Three spacers join the two bearing plates of a small demonstration motor and keep its bearings in line. That makes 3,000 a year.

Datum: the middle of the spacer's length.
- Plates: inner faces 16.5 mm to each side; acrylic, 3.8 to 4.2 thick, with reamed 4 mm holes.
- Outside each is an 8 mm plate with a 2.9 mm hole, through which an M2.5 x 14 screw pulls with 120 N.
- The rotor's end float is only 0.2 mm and depends on the 33 mm between the plates, so all three spacers must match closely.
- A sensor holder next to it leaves a clear radius of 3.8 mm, and the spacer may end up turned to any angle.

The M2.5 screws have 0.4 mm of play in their holes, too much to line up bearings, so the spacer locates the plates itself. Each end has a spigot of 3.95 mm for the 4 mm hole. It is 3.5 mm long, shorter than the thinnest plate, so the clamping force stays on the shoulders.

I saw it from 6 mm hexagon brass, turn the ends and tap them. Brass cuts cleanly to length, and the flats take a spanner. Across corners it measures 6.9 mm, inside the 3.8 mm radius at any angle. The shoulder that bears on the plate is about 18.6 mm², which puts 6.5 MPa on the acrylic.

The screw reaches 5.5 mm into the spacer. The thread is 7 mm deep, with the tap drill deeper still. Small chamfers lead the spigots in.

The model, in OpenSCAD:

```openscad
// Frame spacer.

$fn = 96;

span = 33;
spacer_af = 6;
// spigots line up the bearings
spigot_hole = 4;
spigot_play = 0.05;
spigot_l = 3.5;
spigot_chamfer = 0.3;
spacer_thread = 7;

eps = 0.01;

// A blind thread under an end face, with its tap drill two pitches deeper.
module tapped_hole(d, pitch, depth) {
    translate([0, 0, -depth])
        cylinder(d = d, h = depth + eps);
    translate([0, 0, -depth - 2 * pitch])
        cylinder(d = d - pitch, h = depth + 2 * pitch + eps);
}

module hexagon() {
    cylinder(d = spacer_af / cos(30), h = span, center = true, $fn = 6);
}

module spigots() {
    r = (spigot_hole - spigot_play) / 2;
    l = span + 2 * spigot_l;
    hull() {
        cylinder(r = r, h = l - 2 * spigot_chamfer, center = true);
        cylinder(r = r - spigot_chamfer, h = l, center = true);
    }
}

module spacer() {
    difference() {
        union() {
            spigots();
            hexagon();
        }
        for (end = [0, 1])
            mirror([0, 0, end])
                translate([0, 0, span / 2 + spigot_l])
                    tapped_hole(2.5, 0.45, spacer_thread);
    }
}

spacer();
```
